This screw sets the height of a heat press's head. It stands in a fixed nut in the column and is turned by a handwheel on top.

Heights are from the face that carries the head's thrust bearing, up positive.
- Bearing, 12 mm bore, 26 mm outside: 0 to 4. Cap of the head, 12.8 mm hole: 4 to 8. Washer, 12 mm bore: 8 to 9.
- Handwheel hub, 12 mm bore: 9.8 to 34.3, with a 4 mm cross pin at 15.8. Hub and screw are drilled in separate jigs.
- Nut: M16 × 2 in its top 26 mm, then a 17 mm bore; 45 mm long in all. Below it the column's bore is 26.4 mm.

At the lowest setting the bearing face is 5.5 mm above the nut. Travel is 85 mm, and the screw must stop itself at both ends. Pressing pulls the hub up with 3,000 N. 4,000 a year.

One turned piece does it all, in free-cutting steel, since thread, collar and journal come off the same bar.

A 24 mm collar, 5.5 mm thick, carries the bearing and lands on the nut as the lower stop. Above it an 11.95 mm journal passes bearing, cap and hub. Its cross hole is 4.1 mm, so the pin is tight only in the hub and separate drilling still lines up. The section left there is 64 mm², and 3,000 N gives 47 MPa.

The upper stop is a 4 × 24 mm pin through the tail, 132 mm below the collar: 132 − 2 − 45 = 85 mm of travel. The tail is 13.4 mm, so it passes down through the nut before the pin goes in. The pin is wider than the nut's 17 mm bore and clears the column's.

The M16 × 2 thread climbs at only 2.5°, so it holds its height. The finish is blackened.

The part in CadQuery (millimetres):

```python
"""Height screw. The collar's underside lies on z = 0; a pin through the tail stops the head at the top."""

import cadquery as cq

PLUG_L = 45
LIFT_D = 16
LIFT_DOWN = 15
LIFT_UP = 70
JOURNAL_D, JOURNAL_PLAY, COLLAR_D, COLLAR_H, TAIL_D, TAIL_L, TAIL_END = 12, 0.05, 24, 5.5, 13.4, 17, 10
STOP_PIN_D = 4
BEARING_H = 4
RACE_T = 1
STOP_PIN = LIFT_DOWN + PLUG_L + LIFT_UP + STOP_PIN_D / 2
SCREW_L = STOP_PIN + TAIL_END
HEAD_Z = 319
PIN_GRIP = 0.03  # the holes of ISO 2338 m6 pins are reamed so much under size
SCREW_PIN_HOLE = 4.1  # the hub's pin is tight in the hub only, as each piece is drilled in its own jig
CAP_T = 4
CAP_SUNK = 3.5
HUB_L = 24.5
HUB_PIN = 6
HUB_PLAY = 0.8
CAP_Z = HEAD_Z - CAP_SUNK
COLLAR_Z = CAP_Z - BEARING_H - COLLAR_H
HUB_Z = CAP_Z + CAP_T + RACE_T + HUB_PLAY
SCREW_PIN, SCREW_TOP = HUB_Z + HUB_PIN - COLLAR_Z, HUB_Z + HUB_L - COLLAR_Z

size = 0.5  # end chamfers
r, journal, tail, start = LIFT_D / 2, (JOURNAL_D - JOURNAL_PLAY) / 2, TAIL_D / 2, TAIL_L - SCREW_L
screw = (
    cq.Workplane("XZ")
    .polyline([
        (0, -SCREW_L), (tail - size, -SCREW_L), (tail, -SCREW_L + size), (tail, start), (r, start + r - tail),
        (r, -4), (6.5, -4), (6.5, 0), (COLLAR_D / 2, 0), (COLLAR_D / 2, COLLAR_H),
        (journal, COLLAR_H), (journal, SCREW_TOP - size), (journal - size, SCREW_TOP), (0, SCREW_TOP),
    ])
    .close()
    .revolve(360, (0, 0, 0), (0, 1, 0))
)
for z, d in ((SCREW_PIN, SCREW_PIN_HOLE), (-STOP_PIN, STOP_PIN_D - PIN_GRIP)):
    screw = screw.cut(cq.Workplane("YZ").center(0, z).circle(d / 2).extrude(COLLAR_D, both=True))

result = screw
```
